This part joins a bought pressed-steel wheel to the output shaft of a gearmotor on an outdoor rover. Distances run outward from the shaft's shoulder.

- Shaft: 20 mm diameter behind the shoulder, 16.98 mm diameter up to 61 mm, then an M12 thread with a 24 mm washer and lock nut.
- Key: 6 x 6 x 40 mm with round ends, its middle at 28 mm, its top 11 mm from the axis.
- Wheel: its disc bears at 53.5 mm and is 3 mm thick, with a 36.2 mm centre hole and four 9 mm holes on a 60 mm circle for M8 bolts.
- The gearbox cover ends 13 mm behind the shoulder.
- Torque: 21 N m peak, in both directions.
- Wheel load: 250 N, doubled in ruts, 55 mm from the shoulder.
- The wheel must run true and come off without disturbing the shaft nut. Ten a year, exposed to mud and rain.

The wheel has to run true to the shaft, so bore, pilot and flange face are turned in one chucking. C45 steel takes the key and the threads, and zinc plating keeps off rust. The bore is plugged during plating and greased when the hub goes on: 8 µm of zinc on its wall would take 0.016 mm of the 0.02 mm play on the shaft.

The hub is 62 mm long, 1 mm more than the shaft's seat, so the nut clamps the hub and not the shaft's step. The hub bears on only 54 mm² of the shoulder, between the 18 mm mouth of its bore and the 20 mm shaft, and at the other end the washer bridges such a mouth under the nut. So the nut is tightened to 25 N m, not to an M12's usual 80 N m, which would dish the washer: 25 N m / (0.2 x 12 mm) = 10.4 kN, or 193 MPa on the shoulder. A 30 mm barrel leaves 3.7 mm over the middle of the keyway and 3.3 mm at its corners; the keyway reaches 11.3 mm from the axis to clear the key. The torque loads the key with 21 N m / 8.5 mm = 2.5 kN. On 34 x 2.5 mm of flank that is 29 MPa.

A 36 mm pilot centres the wheel, so the bolts only clamp. The flange is 76 mm across and 8 mm thick, tapped M8 right through: one thread diameter of engagement, and no nuts to hold behind it. The wheel therefore comes off with four bolts while the shaft nut stays tight.

CAD program (CadQuery, mm):

```python
"""Wheel hub. z = 0 bears on the shaft's shoulder."""

import cadquery as cq

RIM_T = 1.5
GEARBOX_X = 900
WHEEL_X = 1015
SHOULDER = 60  # from the gearbox's middle to the shaft's shoulder
SHAFT_D = 17
KEY_W = 6
KEYWAY_TO = 11.3
HUB_D, HUB_L, HUB_FLANGE_D, HUB_FLANGE_T, HUB_PILOT_D, HUB_CHAMFER = 30, 62, 76, 8, 36, 0.5
HUB_FACE = WHEEL_X - GEARBOX_X - SHOULDER - RIM_T  # where the rim bears
WHEEL_BOLT, WHEEL_BOLTS, WHEEL_BOLT_R = 8, 4, 30


def round_piece(*points):
    """A round piece from its half section: radius and height."""
    return cq.Workplane("XZ").polyline(points).close().revolve(360, (0, 0), (0, 1))


c, back = HUB_CHAMFER, HUB_FACE - HUB_FLANGE_T
bore, barrel, flange, pilot = SHAFT_D / 2, HUB_D / 2, HUB_FLANGE_D / 2, HUB_PILOT_D / 2
hub = round_piece((bore, c), (bore + c, 0), (barrel - c, 0), (barrel, c), (barrel, back - 3), (barrel + 3, back), (flange - c, back), (flange, back + c), (flange, HUB_FACE - c),
                  (flange - c, HUB_FACE), (pilot, HUB_FACE), (pilot, HUB_L - 2 * c), (pilot - 2 * c, HUB_L), (bore + c, HUB_L), (bore, HUB_L - c))
keyway = cq.Workplane("XY").box(KEYWAY_TO, KEY_W, HUB_L, centered=(False, True, False))
bolts = cq.Workplane("XY").polarArray(WHEEL_BOLT_R, 45, 360, WHEEL_BOLTS).circle(WHEEL_BOLT / 2).extrude(HUB_L)

result = hub.cut(keyway).cut(bolts)
```
